The user sets the coffee's strength with this knob, at the centre of a control panel. It should look like bright metal and show its setting at a glance.

Take the knob's axis as z, pointing at the user, with z = 0 at 0.5 mm in front of the panel's face.

- Potentiometer: a split, knurled 6 mm shaft, ending at z 7.5, on a body whose top is at z −6. It turns 280 degrees. The knob must push on and stay on.
- Panel: the shaft comes through an 11 mm hole.
- Scale: printed-size dots of 1.4 mm on a radius of 21.7 mm, which must stay visible.

It is touched with wet or greasy fingers. Torque is only that of the potentiometer. 200,000 a year.

Bright metal at this volume means ABS, which takes plating well: moulded face up, then chromed, with the shaft's seat masked.

The skirt is 35.2 mm across. Its edge is at radius 17.6, which leaves 3.4 mm of panel before the dots begin. The cap stands 11.5 mm high, enough for two fingers, and is hollow with a 2 mm face, to keep sink marks on the visible side small. A core that ended with the shaft, at z 7.5, would leave the face 4 mm thick there, twice the rest, and chrome would make the sink plain. So the seat's core goes on to z 10.1, parted there by a cross of ribs that stops the shaft at z 7.5. The ribs are 0.8 mm thick, less than 60% of the face over them. The wall round the seat is 2 mm thick; on a full 2 mm face it would make 2.5 mm where they meet, and show as a ring. So a recess 2 mm wide runs round its root, also up to z 10.1. That leaves 1.4 mm of face on both sides of the wall, and about 2.2 mm at the thickest place, where they meet.

A 10 mm boss reaches down to z −4, through the panel's hole with 0.5 mm or more to spare all round. That gives the shaft a seat 11.5 mm long. The seat narrows from 6.13 mm at its mouth to 5.9 mm at its end, so the split shaft starts easily and is squeezed as it goes home.

A groove of 5 × 1.2 mm, 0.5 mm deep, marks the setting near the rim.

CAD program (CadQuery, mm):

```python
"""Dial."""

from math import radians, tan
import cadquery as cq

DRAFT = 0.55
DIAL_SET = 80


def post(z, d, to, draft=DRAFT):
    """A round boss of diameter d at height z, drafted toward the level to."""
    rise = abs(to - z)
    way = cq.Vector(0, 0, 1 if to > z else -1)
    cone = cq.Solid.makeCone(d / 2, d / 2 - rise * tan(radians(draft)), rise, cq.Vector(0, 0, z), way)
    return cq.Workplane(obj=cone)


def turned(*profile):
    """Revolves (radius, z) corners about the z axis."""
    return cq.Workplane("XZ").polyline(profile).close().revolve(360, (0, 0, 0), (0, 1, 0))


# the face is thinner in the middle, which leaves a recess round the boss
dial = turned((0, 11.5), (16, 11.5), (16.3, 3), (17.5, 1.5), (17.6, 0), (14.8, 0), (14.2, 9.5), (7.1, 9.5), (7, 10.1), (0, 10.1))
dial = dial.edges(">Z").fillet(0.8)
dial = dial.union(post(10.6, 10, -4))
dial = dial.cut(post(-4, 6.13, 10.1))  # 6 mm split knurled shaft, cored on beyond its end against sink

# a cross of drafted ribs stops the shaft at z 7.5
rib = cq.Workplane("XZ").polyline([(-0.4, 10.6), (0.4, 10.6), (0.37, 7.5), (-0.37, 7.5)]).close().extrude(3.5, both=True)
dial = dial.union(rib).union(rib.rotate((0, 0, 0), (0, 0, 1), 90))

slot = (
    cq.Workplane("XY", origin=(0, 0, 11.5))
    .transformed(rotate=(0, 0, DIAL_SET))
    .center(12, 0)
    .slot2D(5, 1.2)
    .extrude(-0.5)
)
dial = dial.cut(slot)

result = dial
```
